- Lower half of the clamp that holds a fixed wheel axle in a driverless carrier. The upper half is a block above it.
- Datum: the axle's centre, 76 mm above the ground.
- Axle: 30 mm diameter, held over a length of 18.
- Upper half: its lower face is 1 above the centre, with M6 threads 12 deep at 63 either side.
- Load: at the drive's peak torque the wheel's outer bearing pushes the axle up with about 2,330 N, 9 mm beyond the clamp's inner face, which tips the axle's outer end down onto this part.
- The wheel's six screws lie on a 66 circle behind it. A long key should reach them past this part on the bench.
- Room: 156 between the carrier's cheeks; the wheel turns 3 behind the inner face; at least 20 clear of the ground.
- 40 a year, in grit and splashes.

A tipping axle loads this half as well as the upper one. With the two reactions taken 12 mm apart in the 18 mm thickness, the cap sees about 2,330 N, or 1,165 N a screw. A tightened M6 holds several times that.

I mill it from 6061 bar, with the half-round seat cut in the same pass as the outline, 152 x 53 x 18 mm. Its top face stays 1 mm below the axle's centre. That leaves a 2 mm gap to the upper half, so the screws squeeze the axle and not the two faces.

The screw heads sit in 11 mm bores, 30 mm below the split. An M6 x 40 then reaches 8 mm into the block.

Two 34 mm eyes let the key through to the wheel's screws and take out weight, with 9 mm of metal under them. The bottom ends 22 mm above the ground.

The part in OpenSCAD (millimetres):

```openscad
// Axle cap.

$fn = 96;
eps = 0.01;

SIDES = [-1, 1];
CLEARANCE_M6 = 6.6;
BLOCK_W = 156;
BLOCK_T = 18;
CAP_H = 53;
SPLIT = 2;
EYE_D = 34;
EYE_U = 33;
EYE_Z = 28;
STUB_D = 30;
CLAMP_U = 63;
CLAMP_SEAT = 30;

// One half of the axle block, seen along the axle: (x, z).
module block_outline(width, height, way) {
    difference() {
        translate([0, way * (SPLIT + height) / 2])
            square([width, height], center = true);
        circle(d = STUB_D);
        for (s = SIDES)
            translate([s * EYE_U, way * EYE_Z])
                circle(d = EYE_D);
    }
}

// A clamp screw's hole, with its head seated CLAMP_SEAT below the split face.
module clamp_hole() {
    translate([0, 0, -SPLIT / 2 - CLAMP_SEAT - eps])
        cylinder(d = CLEARANCE_M6, h = CLAMP_SEAT + 2 * eps);
    translate([0, 0, -SPLIT / 2 - CAP_H - eps])
        cylinder(d = 11, h = CAP_H - CLAMP_SEAT + eps);
}

module lower() {
    difference() {
        rotate([90, 0, 0])
            linear_extrude(BLOCK_T, center = true)
                block_outline(BLOCK_W - 4, CAP_H, -1);
        for (s = SIDES)
            translate([s * CLAMP_U, 0, 0])
                clamp_hole();
    }
}

lower();
```
